On a height-adjustable stand, a hand knob's stud clamps a sliding square tube inside a larger one. The stud must not dent the sliding tube, so this part goes between them.

- Stud: M8, with a flat end 6.5 mm across, pushing up to 1,250 N through a 9 mm hole in the outer tube's wall.
- Sliding tube: 22 mm square, 1.5 mm wall, outside corners of 2.5 mm radius, zinc plated steel.
- The gap between outer tube and sliding tube is 3.5 mm. A plastic guide fills part of it: a wall that stands 0.8 mm off the outer tube and, where this part sits, thins from 2.2 mm at the top to 2.0 mm at the bottom. It will get a window to suit this part, with 0.3 mm of play in all, and at most 20 wide and 36 high.
- The part must stay put when the knob is taken out.
- Sawdust and damp; 8,000 a year.

A bare stud would press on the middle of a 1.5 mm wall, its softest place. A stiff plate carries the push out toward the tube's side walls.

The pad is 2 mm S355 plate, 18 mm wide and 30 high. Its edges end 0.5 mm short of the side walls' inner faces. Over the tube's 17 mm flat the mean pressure is 1,250/(17 x 30), about 2.5 MPa.

Two millimetres also keeps it captive. Pushed right back against the outer tube it still stands 1.2 mm inside the guide's window, and it is far too large for the stud's hole.

With 8,000 a year of one plain outline, it is blanked in a die. Corners of 3 mm suit a moulded window. Tumbling takes off the burrs that would score the sliding tube, and zinc plating keeps rust out of the joint.

CAD program (CadQuery, mm):

```python
"""Pressure pad."""

import cadquery as cq

PAD_W = 18
PAD_H = 30
PAD_R = 3
PAD_T = 2

result = (
    cq.Workplane("XY")
    .rect(PAD_W, PAD_H)
    .extrude(PAD_T)
    .edges("|Z")
    .fillet(PAD_R)
)
```
